- Rear member of a wardrobe's base frame. It passes the weight of the rear posts to the two back legs.
- Datums: middle of the length, back edge, top face. The case is 1,000 mm wide.
- Floor panel: its edge lies 91 mm in from the back edge. It has a tongue 14 long and 7.8 thick, centred 10 below the top face.
- End members: tenons 14.8 long and 7.8 thick on the same line, 410 to 500 from the middle.
- Rear posts stand on top, each on a 10 mm dowel that goes 20 deep, at ±462 and 28 in.
- Legs, 56 round, fit below at ±437 and 28 in. Each has an M8 bolt in a screw-in insert 20 long that needs an 11 mm bore.
- A 25 mm square sill is glued on top, 12 to 37 in.
- Load: up to about 820 N on one leg on an uneven floor.
- Bedroom air, dry in winter and damp in summer. 500 a year.

The rail has to accept a leg from below and a post from above at almost the same spot. Reclaimed pine 90 wide and 30 thick does it, with the grain along the 1,000 mm length.

The insert bore is 22 deep and the dowel bore 20. Together that is 42 mm, more than the thickness, so on one centre they would meet. At 437 and 462 they pass side by side with 14.5 mm of wood between them.

One groove, 8 wide and 15 deep, runs the full length. It takes both the floor's tongue and the end members' tenons, so the moulder makes it in the same pass as the section and no separate mortises are needed. The tongue keeps 2 mm of room at the bottom. The two outer long edges are rounded by 2 mm. After sawing to length, a drill jig places the four bores.

The model, in CadQuery:

```python
"""Base back rail."""

import cadquery as cq

WIDTH, DEPTH = 1000, 580
EASE = 2
LEG_D = 56
LEG_X = 437
LEG_Y = LEG_D / 2  # the leg is flush with the back edge
BASE_T = 30
TENON_T = 8
DOWEL_D = 10
DOWEL_IN = 20
DOWEL_X = 462
DOWEL_Y = 28
BOARDS = 4
BOARD_PITCH = 100
BOARD_T = 20
GROOVE_D = 15
PANEL_D = BOARDS * BOARD_PITCH
FRAME_W = (DEPTH - PANEL_D) / 2
INSERT_L = 20
INSERT_HOLE = (11, INSERT_L + 2)
BASE_DOWEL_HOLE = (DOWEL_D, DOWEL_IN)
BOTH = (-1, 1)

INSERT_AT = [(s * LEG_X, LEG_Y - FRAME_W) for s in BOTH]
BASE_DOWEL_AT = [(s * DOWEL_X, DOWEL_Y - FRAME_W) for s in BOTH]


def frame_rail(length, width, thick, edge_r=0):
    """Member of the floor, shelf or top: upper face on z = 0, grooved edge on y = 0."""
    rail = cq.Workplane("XY").box(length, width, thick).translate((0, -width / 2, -thick / 2))
    if edge_r:
        rail = rail.edges("|X and <Y").fillet(edge_r)
    groove = (
        cq.Workplane("XY")
        .box(length, 2 * GROOVE_D, TENON_T)
        .translate((0, 0, -BOARD_T / 2))
    )
    return rail.cut(groove)


inserts = (
    cq.Workplane("XY", origin=(0, 0, -BASE_T))
    .pushPoints(INSERT_AT)
    .circle(INSERT_HOLE[0] / 2)
    .extrude(INSERT_HOLE[1])
)
dowels = (
    cq.Workplane("XY")
    .pushPoints(BASE_DOWEL_AT)
    .circle(BASE_DOWEL_HOLE[0] / 2)
    .extrude(-BASE_DOWEL_HOLE[1])
)

result = frame_rail(WIDTH, FRAME_W, BASE_T, EASE).cut(inserts).cut(dowels)
```
